- What it does: covers the motor, 230 V supply and boards at the foot end of a bed-top exerciser. It is wiped daily, and spills must stay off the boards.
- Datum: x from the hip axle, y from the middle, z from the bed.
- Lower half: rim at z 20, from x 571 to 970, half-width 126 at x 600 growing to 138 at x 946. A tongue 1.8 high stands 1.4 inside it.
- Six 3.5 mm tapping screws come from below at x 620, 726 and 870, y ±112, through bosses that end at z 32.
- A rail enters from the hip end, 60 wide at its top, z 56, and 120 wide across its wings, whose tops fall from z 30.5 at y ±30 to z 27 at y ±60. A block on the rail's end reaches from x 877 to 895, 60 wide at its top, z 56, and 120 wide below z 46; the screw heads on the block's face reach x 899 and z 54. Rubber lips along the top of rail and block, ±15 wide, end at x 887. Tubes of 25 mm enter at y ±84, z 18.
- Keys on top: 18 mm at (909, 47), 13 mm at (925, 0), 10 mm at (925, ±18).
- A panel 2.5 thick lies on the roof from x 882 to the foot end, and holds the keys down. Its four bosses, 5.8 across at their tips, pass the roof at (911, ±12) and (926, ±48). Its board is screwed to them from below, with its top at z 51.8, from x 901 to 934 and y ±56. Four lamps shine up from it at x 904, 912, 920 and 928, y -36.
- A 90 × 33 connector plate stands in the +y flank at x 677.
- Yearly need: 1,500.

A mains supply inside calls for a flame-retardant plastic, and the volume pays for a mould. I use PC-ABS V0 with 2.5 mm walls. The flanks lean 1.5° so that the part leaves the tool.

The roof's top is at z 58.5, so its underside just meets the rail at z 56. From there the shoulders fall to the flanks, and wiped liquid runs off. A 30.6 mm gap lets the lips through. Liquid can creep in beside them, so a rib 3.5 mm deep on each side, at y ±38, makes it drip before it reaches the boards beside the rail. Ribs that stop at x 875, short of the rail's end, would leave the panel's board unguarded: the gap runs on to x 887.3, only 13.7 mm from that board. So both ribs run on to x 897, past the block, and a rib 1.5 mm deep joins them there, which clears the block's screw heads by 0.5 mm.

The rim is recessed 2 mm high to lap over the lower half's tongue. Six bosses reach down to z 32, with pilot holes 12.3 mm deep for the screws.

Openings for rail, tubes and connector plate all run to the parting, so the core forms them without slides. Grooved posts hold the plate's ends. Each key's rim lies in a recess 1 mm deep.

The part in CadQuery (millimetres):

```python
"""Upper housing."""

import math
import cadquery as cq

SIDES = (-1, 1)
DRAFT = 1  # degrees, on mouldings
WALL = 2.5  # of the covers and shells
HIP_Z = 18
RAIL_X1 = 877
RAIL_Z1 = 56
RAIL_HALF, WING_HALF = 30, 60
WING_ROOT_Z, WING_TIP_Z = 30.5, 27
LIP_X1 = 887
LIP_HALF = 15
TUBE_D = 25
BASE_Y = 84
BASE_X1 = 612
PARTING_Z, TOP_Z, SHOULDER_Z = 20, 58.5, 42.5
NECK_X, NECK_HALF = 571, 103
DECK_HALF, DECK_X, END_X, END_R = 75, 588, 970, 35
FLANK_X0, FLANK_X1, FLANK_HALF, FLARE, FLANK_R = 600, 946, 126, 2, 20
FLANK_BLEND, SHOULDER_SLOPE = 3, 20
HOUSING_SCREWS = [(x, side * 112) for x in (620, 726, 870) for side in SIDES]
BOSS_Z, BOSS_HOLE = 32, 12.3  # where the halves' bosses meet
INLET_X, INLET_Z, PLATE_L, PLATE_H, PLATE_T, PLATE_INSET = 677, 22.5, 90, 33, 2, 4.2
WINDOW_L = 76
RIB_T, RIB_DRAFT = 1.3, 0.6
DRIP_Y, DRIP_H = 38, 3.5
DRIP_X1, DRIP_END_H = RAIL_X1 + 20, 1.5  # the rib across the end: past the block, and over its screw heads
LAP_X, LAP_H, LAP_INSET = 608, 2, 1.3  # the lower half's tongue stands inside the upper half's rim
STOP_KEY_D, START_KEY_D, ARROW_KEY_D, KEY_RIM, KEY_SEAT = 18, 13, 10, 2, 1
KEY_X, KEY_PITCH = 925, 18
PANEL_KEYS = [((909, 47), STOP_KEY_D), ((KEY_X, 0), START_KEY_D), *[((KEY_X, side * KEY_PITCH), ARROW_KEY_D) for side in SIDES]]
LAMPS = [(904 + 8 * i, -36) for i in range(4)]
PANEL_SCREWS = [(x, side * y) for x, y in ((911, 12), (926, 48)) for side in SIDES]
KEY_ROOM = 6.7
PANEL_BOARD_TOP = TOP_Z - KEY_ROOM
PILOT = {2.9: 2.3, 3.5: 2.7}


def sin(angle):
    return math.sin(math.radians(angle))


def cos(angle):
    return math.cos(math.radians(angle))


def tan(angle):
    return math.tan(math.radians(angle))


INLET = cq.Location((INLET_X, FLANK_HALF + (INLET_X - FLANK_X0) * tan(FLARE) - PLATE_INSET, INLET_Z), (0, 0, 1), FLARE)


def outline(*corners):
    """A polygon; a third number rounds that corner."""
    face = cq.Face.makeFromWires(cq.Wire.makePolygon([cq.Vector(c[0], c[1], 0) for c in corners], close=True))
    for x, y, radius in (c for c in corners if len(c) > 2 and c[2]):
        corner = min(face.Vertices(), key=lambda v: (v.Center() - cq.Vector(x, y, 0)).Length)
        face = face.fillet2D(radius, [corner])
    return face


def symmetric(*half):
    """An outline out of its right half."""
    return outline(*half, *[(-c[0], *c[1:]) for c in half[::-1]])


def prism(face, plane, start, end):
    """Extrudes an outline between two offsets of a plane."""
    frame = cq.Workplane(plane).workplane(offset=start).plane
    return cq.Workplane(obj=cq.Solid.extrudeLinear(face.moved(cq.Location(frame)), frame.zDir * (end - start)))


def holes(places, d, depth):
    """Cores of holes that go down from the top."""
    return cq.Workplane("XY", origin=(0, 0, TOP_Z)).pushPoints(places).circle(d / 2).extrude(-depth)


def post(at, root, tip, d, draft=DRAFT):
    """A drafted boss or core pin from height root to height tip, where it is d across."""
    wide = d / 2 + abs(tip - root) * tan(draft)
    low, high = (wide, d / 2) if tip > root else (d / 2, wide)
    return cq.Workplane(obj=cq.Solid.makeCone(low, high, abs(tip - root), cq.Vector(*at, min(root, tip))))


def drafted_block(base, length, width, height, draft):
    """A block up or down from a workplane; it narrows with a positive draft."""
    growth = -2 * abs(height) * tan(draft)
    return (
        base.rect(length, width)
        .workplane(offset=height)
        .rect(length + growth, width + growth)
        .loft(ruled=True, combine=False)
    )


def housing_profile(hip_low, hip_high, end, height, hip_r, end_r, wall):
    """A side view of half the housing, up from the parting, and 2 past it."""
    lean, hip_wall = (hip_high - hip_low) / height, 1.25 * wall
    return outline(
        (hip_low + hip_wall - 2 * lean, -2),
        (end - wall + 2 * tan(1.5), -2),
        (end - wall - height * tan(1.5), height - wall, end_r - wall),
        (hip_high + hip_wall - wall * lean, height - wall, max(hip_r - wall, 1)),
    )


def housing_body(wall=0):
    """The outside of the upper half of the housing; with a wall, the room inside it."""
    deck = TOP_Z - PARTING_Z
    flank, slant = (SHOULDER_Z - PARTING_Z) / cos(1.5), (FLANK_X1 - FLANK_X0) / cos(FLARE)
    middle = housing_profile(NECK_X + 2, DECK_X, END_X, deck, 4, END_R, wall)
    flank_frame = cq.Location((FLANK_X0, wall - FLANK_HALF, 0), (0, 0, 1), -FLARE) * cq.Location((0, 0, 0), (1, 0, 0), 90 - 1.5)

    def outer(depth=0, inset=0):
        profile = housing_profile(0, 1, slant, flank, 12, FLANK_R, wall + inset)
        return profile.moved(flank_frame * cq.Location(cq.Vector(0, 0, -depth))).outerWire()

    if not wall:  # the shoulder rolls over into the flank
        roll = [outer(FLANK_BLEND * (1 - sin(a)), FLANK_BLEND * (tan(45 - SHOULDER_SLOPE / 2) - cos(a))) for a in (SHOULDER_SLOPE, 45 + SHOULDER_SLOPE / 2, 90)]
    else:
        roll = [outer()]
    neck = symmetric((NECK_HALF - 1.24 * wall + 2 * (NECK_HALF - DECK_HALF) / deck, -2), (DECK_HALF - wall / 2, deck - wall))

    deck_edge = cq.Workplane("XZ", origin=(0, -DECK_HALF, 0)).plane
    body = cq.Workplane(obj=cq.Solid.makeLoft([middle.moved(cq.Location(deck_edge)).outerWire(), roll[0]], True))
    if not wall:
        body = body.union(cq.Workplane(obj=cq.Solid.makeLoft(roll)))
    front = cq.Plane(origin=(NECK_X + wall, 0, 0), xDir=(0, 1, 0), normal=(cos(DRAFT), 0, -sin(DRAFT)))
    return (
        body.mirror("XZ", union=True)
        .union(prism(middle, "XZ", -DECK_HALF, DECK_HALF))
        .union(prism(neck, "YZ", NECK_X - 2, FLANK_X0 + 4))
        .cut(cq.Workplane(front).rect(4 * NECK_HALF, 4 * NECK_HALF).extrude(-100))
        .translate((0, 0, PARTING_Z))
    )


def rail_opening():
    """Lets the rail through a cover's end wall."""
    return symmetric((WING_HALF + 0.9, 0), (WING_HALF + 0.4, WING_TIP_Z + 0.4), (RAIL_HALF + 0.9, WING_ROOT_Z + 1.5), (RAIL_HALF + 0.3, RAIL_Z1))


def tube_openings():
    """Let the base tubes through the end wall."""
    return (
        cq.Workplane("YZ", origin=(NECK_X - 1, 0, 0))
        .pushPoints([(side * BASE_Y, HIP_Z) for side in SIDES])
        .circle(TUBE_D / 2 + 0.3)
        .extrude(BASE_X1 - NECK_X + 1)
    )


def inlet_window():
    half = PLATE_H / 2 - 0.7
    return symmetric((WINDOW_L / 2, -half, 2), (WINDOW_L / 2 + 0.4, PARTING_Z - INLET_Z), (WINDOW_L / 2, half, 2))


def plate_grooves(root):
    """Two grooved posts, from the height root down to the parting; they hold the connector plate's ends."""
    near, far = [
        drafted_block(
            cq.Workplane(cq.Plane(INLET)).workplane(offset=root - INLET_Z).center(side * PLATE_L / 2, -PLATE_T / 2),
            5.4, 7, PARTING_Z + 0.5 - root, DRAFT,
        )
        for side in SIDES
    ]
    plate = drafted_block(
        cq.Workplane(cq.Plane(INLET)).workplane(offset=PLATE_H / 2).center(0, -PLATE_T / 2),
        PLATE_L + 0.2, PLATE_T + 0.1, -PLATE_H, -0.6,
    )
    return near.union(far).cut(plate)


def rib(start, end, root, tip, thickness=RIB_T):
    """A drafted wall between two places of the plan, from the height root to the height tip."""
    (a, b), (c, d) = start, end
    crest = cq.Workplane("XY", origin=((a + c) / 2, (b + d) / 2, tip))
    return drafted_block(crest, abs(c - a) + thickness, abs(d - b) + thickness, root - tip, -RIB_DRAFT)


def lap(inset, start, height):
    """What lies inside the upper half's rim, so far in from its outside."""
    return (
        cq.Workplane("XY", origin=(start, 0, PARTING_Z))
        .box(END_X, 3 * FLANK_HALF, height, centered=(False, True, False))
        .intersect(housing_body(inset))
    )


roof = TOP_Z - WALL
bosses = plate_grooves(SHOULDER_Z + WALL)
for at in HOUSING_SCREWS:
    bosses = bosses.union(post(at, TOP_Z, BOSS_Z, 7))
bosses = bosses.intersect(housing_body(WALL / 2))

housing = (
    housing_body()
    .cut(housing_body(WALL))
    .cut(cq.Workplane("XY", origin=(NECK_X, 0, PARTING_Z)).rect(END_X, END_X).extrude(-10))
    .union(bosses)
    .cut(lap(LAP_INSET, LAP_X - 0.5, LAP_H))
)
for side in SIDES:  # what creeps under the roof drips off here
    housing = housing.union(rib((DECK_X + 4, side * DRIP_Y), (DRIP_X1, side * DRIP_Y), roof + 0.5, roof - DRIP_H))
housing = housing.union(rib((DRIP_X1, -DRIP_Y), (DRIP_X1, DRIP_Y), roof + 0.5, roof - DRIP_END_H))  # and here, before the panel's board
for at in HOUSING_SCREWS:
    housing = housing.cut(post(at, BOSS_Z, BOSS_Z + BOSS_HOLE, PILOT[3.5] - 0.1, 0.55))

lip_slot = cq.Workplane("XY", origin=(NECK_X - 1, 0, roof - 1)).box(
    LIP_X1 - NECK_X + 1.3, 2 * LIP_HALF + 0.6, 2 * WALL, centered=(False, True, False)
)
inlet_plane = cq.Plane(INLET * cq.Location((0, 0, 0), (1, 0, 0), 90))
housing = (
    housing.cut(prism(rail_opening(), "YZ", NECK_X - 1, NECK_X + 6))
    .cut(tube_openings())
    .cut(lip_slot)
    .cut(prism(inlet_window(), inlet_plane, -10, 0))
)
for at in PANEL_SCREWS:  # the panel's bosses pass through these, and its board sits on them
    housing = housing.union(post(at, roof + 0.5, PANEL_BOARD_TOP, 9.6))
    housing = housing.cut(post(at, TOP_Z, PANEL_BOARD_TOP, 6.2))
for at, d in PANEL_KEYS:  # each key's rim lies in a recess, and a hole under its stem passes the wall
    housing = housing.cut(holes([at], d + 2 * KEY_RIM + 0.6, KEY_SEAT))
    housing = housing.cut(holes([at], d - 2, WALL))
housing = housing.cut(holes(LAMPS, 5, WALL))

result = housing
```
